We need a rib for the straight part of a drone's wing, 100 a year, two per aircraft. It holds two 1.4 mm ASA shells to their aerofoil and passes their lift, about 12 N in level flight, to the spars.

Take the main spar's axis as the datum. The leading edge is 123 ahead and the trailing edge 217 aft; the wing is 44 thick. The main spar is a 25 mm carbon tube. The rear spar, 10 mm, lies 136 aft and 2 lower. Both must slide in the rib, because the plastic grows far more than carbon between -10 and +40 °C.

Strips that back the leading-edge seam end on both sides of your rib and leave 2.4 mm between them.

Cables pass 40 to 58 ahead of the datum, 2 to 11 above it, and 40 to 67 aft, 2 to 12 above.

The 2.4 mm gap between the seam strips sets the thickness. A 2 mm sheet fits with 0.2 mm on each side, and the rib's nose can run right to the leading edge and support both shells there.

ASA sheet matches the shells in growth and takes the same glue. Laser cutting gives the aerofoil edge without a tool. The edge is drawn in by the shell and a 0.15 mm glue line.

The spar holes are 25.3 and 10.3 mm, a sliding fit, and the tubes are not bonded here. A front window of 56 x 24 mm and a rear one of 76 x 18 mm pass the cables and save weight. They leave 11 and 17 mm of sheet beside the main spar, where the lift goes in. The rib ends 14 mm short of the trailing edge, where it is only about 4 mm high.

CAD program (CadQuery, mm):

```python
"""Panel rib.

The outline lies as on the aircraft: X points forward and is 0 at the nose, Y points up and is 0 at the ground.
The main spar's axis, the brief's datum, is at X = -380, Y = 395.
In the tables, x is a distance from the aircraft's middle plane, s one aft of its nose, and z a height above the ground.
"""

import math
import cadquery as cq

WATERLINE = 383  # widest line of body and inner wing, above the ground
EDGE = 2.8
LEADING = [(0, 0), (28, 4), (57, 26), (80, 68), (100, 120), (122, 168), (153, 208), (198, 234), (245, 247), (300, 254), (400, 257), (500, 257), (580, 257), (610, 258), (640, 266), (678, 291), (760, 355), (905, 472), (930, 492)]  # x, s
TRAILING = [(0, 830), (35, 816), (62, 780), (82, 742), (102, 708), (140, 665), (192, 631), (251, 612), (300, 604), (365, 599), (490, 597), (570, 597), (605, 599), (640, 607), (678, 622), (760, 658), (905, 722), (930, 733)]  # x, s
DIHEDRAL = [(0, 0), (250, 0), (450, 3), (600, 8), (680, 15), (905, 41), (930, 44)]  # x, rise
THICKNESS = [(0, 46), (300, 46), (500, 45), (640, 42), (905, 28), (930, 26)]  # x, wing thickness
CAMBER = 0.2  # of the thickness
SHELL = 1.4
RIB = 2
GLUE = 0.15
RIB_X = 564
WINDOWS = [(328, 397, 56, 24), (448, 399, 76, 18)]  # s, z, length, height
SPAR = (380, 395, 25)  # main spar: s, z, diameter
REAR_SPAR = (516, 393, 10)  # s, z, diameter


def curve(rows):
    """A batten through a table's second column, over its first column: a natural cubic spline."""
    xs, ys = zip(*sorted(rows))
    steps = [b - a for a, b in zip(xs, xs[1:])]
    rates = [(b - a) / h for a, b, h in zip(ys, ys[1:], steps)]
    bends = [0.0] * len(xs)
    for _ in range(30):
        for k in range(1, len(steps)):
            bends[k] = (6 * (rates[k] - rates[k - 1]) - steps[k - 1] * bends[k - 1] - steps[k] * bends[k + 1]) / (2 * (steps[k - 1] + steps[k]))

    def value(x):
        k = min(max(sum(a <= x for a in xs) - 1, 0), len(steps) - 1)
        t = (x - xs[k]) / steps[k]
        return (1 - t) * ys[k] + t * ys[k + 1] + (((1 - t) ** 3 - (1 - t)) * bends[k] + (t**3 - t) * bends[k + 1]) * steps[k] ** 2 / 6

    return value


def solve(f, a, b):
    """Where f changes its sign between a and b."""
    rising = f(a) < f(b)
    for _ in range(36):
        a, b = ((a + b) / 2, b) if (f((a + b) / 2) < 0) == rising else (a, (a + b) / 2)
    return (a + b) / 2


def spread(a, b, count):
    return [a + (b - a) * k / (count - 1) for k in range(count)]


def cos(degrees):
    return math.cos(math.radians(degrees))


def both_sides(rows):
    return [(-x, s) for x, s in rows[1:]] + rows


leading = curve(both_sides(LEADING))
trailing = curve(both_sides(TRAILING))
rise = curve(DIHEDRAL)
thickness = curve(THICKNESS)


def naca(f):
    """Half thickness of a four-digit aerofoil of thickness 1, at the fraction f of its chord."""
    return 5 * (0.2969 * math.sqrt(f) - 0.126 * f - 0.3516 * f**2 + 0.2843 * f**3 - 0.1036 * f**4)


def chordwise(t):
    """Fraction of the chord, for t from 0 at the nose to 1 or -1 at the trailing edge: close steps at both ends."""
    return (1 - cos(168 * t)) / (1 - cos(168))


def skin_z(x, s, up):
    """Height of the upper (up = 1) or lower skin of the wing, outboard of the body."""
    f = min(max((s - leading(x)) / (trailing(x) - leading(x)), 0), 1)
    wing = thickness(x) * (naca(f) + up * CAMBER * 4 * f * (1 - f))
    return WATERLINE + rise(x) + up * (abs(wing) + EDGE / 2 * f)


def skin_point(x, t):
    """t runs round the section at x: from -1 at the lower trailing edge over the nose to 1 at the upper."""
    s = leading(x) + (trailing(x) - leading(x)) * chordwise(t)
    return cq.Vector(x, -s, skin_z(x, s, 1 if t > 0 else -1))


def under_skin(x, t, depth, half):
    """The point depth under the skin; half is half the thickness of a square-edged rib that must stay inside."""
    along = skin_point(x, min(t + 0.004, 1)) - skin_point(x, max(t - 0.004, -1))
    out = cq.Vector(0, along.z, -along.y).normalized()
    lean = out.dot(skin_point(x + 1, t) - skin_point(x - 1, t)) / 2
    return skin_point(x, t) - out * (depth * math.hypot(1, lean) + half * abs(lean))


def wing_section(x, depth, half):
    end = solve(lambda t: (skin_point(x, t) - skin_point(x, -t)).Length - 2 * depth - 2, 0.5, 1)
    return [under_skin(x, t, depth, half) for t in spread(-end, end, 33)]


# Seen from the right: the wing's section, with holes for the spars that pass.
section = [(p.y, p.z) for p in wing_section(RIB_X, SHELL + GLUE, RIB / 2)]
plate = (
    cq.Workplane("XY")
    .spline(section, parameters=list(range(len(section))))
    .close()
    .extrude(RIB)
)

# square rear end, ahead of the trailing edge
rear = cq.Workplane("XY").center(14 - trailing(RIB_X) - 50, 0).rect(100, 1200).extrude(RIB)
plate = plate.cut(rear)

for s, z, length, height in WINDOWS:
    window = cq.Workplane("XY").center(-s, z).rect(length, height).extrude(RIB).edges("|Z").fillet(5)
    plate = plate.cut(window)

for s, z, d in (SPAR, REAR_SPAR):
    plate = plate.cut(cq.Workplane("XY").center(-s, z).circle(d / 2 + GLUE).extrude(RIB))

result = plate
```
